The blade holder of a toy rotor is open on top and needs a lid; with two rotors per toy, that makes 1,000,000 a year. The holder's plan is 35.4 mm long, 8.6 mm wide at the middle and 7 mm at its rounded ends. The lid lies on its middle block, 15.2 mm long, and on two posts 13.7 mm from the centre, which take 1.2 mm screws with 2.4 mm heads. Dowels 1.2 mm across and 0.8 mm high stand 6.2 mm from the centre. The lid keeps in two blade roots and two trunnions that reach 4.6 mm from the centre along the holder. During assembly it passes down over a hub with a 4.5 mm ball and, on one rotor, a crosspiece 1.6 mm thick and 6.8 mm long, at 48° to the holder's length. Blades strike furniture.

The window is the hard part: it has to pass the crosspiece and still cover the trunnions. At 5.8 x 6.5 mm its diagonal lies at 48°, so the 6.8 mm crosspiece goes through corner to corner. Along the holder the window ends 2.9 mm from the centre, which leaves 1.7 mm of each trunnion covered. The lid is symmetrical, so one mould serves both rotors.

Nylon is tough enough for knocks at 1 mm thickness. The plate is 1.2 mm over the middle block, where the window weakens it. Beyond the block its upper edge is rounded by 0.4 mm.

Holes of 1.35 mm fit over the dowels, so the screws, in 1.4 mm holes, only clamp. Their heads sit in 3.6 mm seats, 0.2 mm deep. Two shallow dents lie between dowels and screws. The flat underside is the parting face, which keeps the mould simple.

The model, in CadQuery:

```python
"""Holder cap."""

import cadquery as cq

PLAY = 0.2  # across a screw in its hole
HOLDER_LONG, HOLDER_WIDE, HOLDER_END = 35.4, 8.6, 7
SPACER_LONG = 15.2
CAP_T = 1
CAP_WINDOW, CAP_PAD = (5.8, 6.5), 0.2
DOWEL_X, DOWEL_D = 6.2, 1.2  # they locate the cap
PIVOT_X = 13.7
SCREW_SEAT = 3.6
SCREW_SINK = 0.2
CAP_DENT_X, CAP_DENT = 9.3, (2.8, 3.6, 0.25)
PIN_PLAY = 0.15
BLADE_SCREW = (1.2, 3.5, 2.4, 0.5)


def holder_blank(thickness):
    points = [(x * way, y * way) for way in (1, -1) for x, y in ((HOLDER_LONG / 2, -HOLDER_END / 2), (HOLDER_LONG / 2, HOLDER_END / 2), (0, HOLDER_WIDE / 2))]
    return (
        cq.Workplane("XY")
        .polyline(points)
        .close()
        .extrude(thickness)
        .edges("|Z and (<X or >X)")
        .fillet(HOLDER_END / 2 - 0.3)
    )


pad = holder_blank(CAP_T + CAP_PAD).intersect(
    cq.Workplane("XY").rect(SPACER_LONG, 2 * HOLDER_WIDE).extrude(CAP_T + CAP_PAD)
)
window = cq.Workplane("XY").rect(*CAP_WINDOW).extrude(CAP_T + CAP_PAD).edges("|Z").fillet(1.2)
dents = (
    cq.Workplane("XY", origin=(0, 0, CAP_T))
    .pushPoints([(CAP_DENT_X, 0), (-CAP_DENT_X, 0)])
    .rect(*CAP_DENT[:2])
    .extrude(-CAP_DENT[2])
    .edges("|Z")
    .fillet(0.6)
)

cap = (
    holder_blank(CAP_T)
    .faces(">Z")
    .edges()
    .fillet(0.4)
    .union(pad)
    .cut(window)
    .copyWorkplane(cq.Workplane("XY", origin=(0, 0, CAP_T)))
    .pushPoints([(PIVOT_X, 0), (-PIVOT_X, 0)])
    .cboreHole(BLADE_SCREW[0] + PLAY, SCREW_SEAT, SCREW_SINK)
    .copyWorkplane(cq.Workplane("XY", origin=(0, 0, CAP_T + CAP_PAD)))
    .pushPoints([(DOWEL_X, 0), (-DOWEL_X, 0)])
    .hole(DOWEL_D + PIN_PLAY)
    .cut(dents)
)

result = cap
```
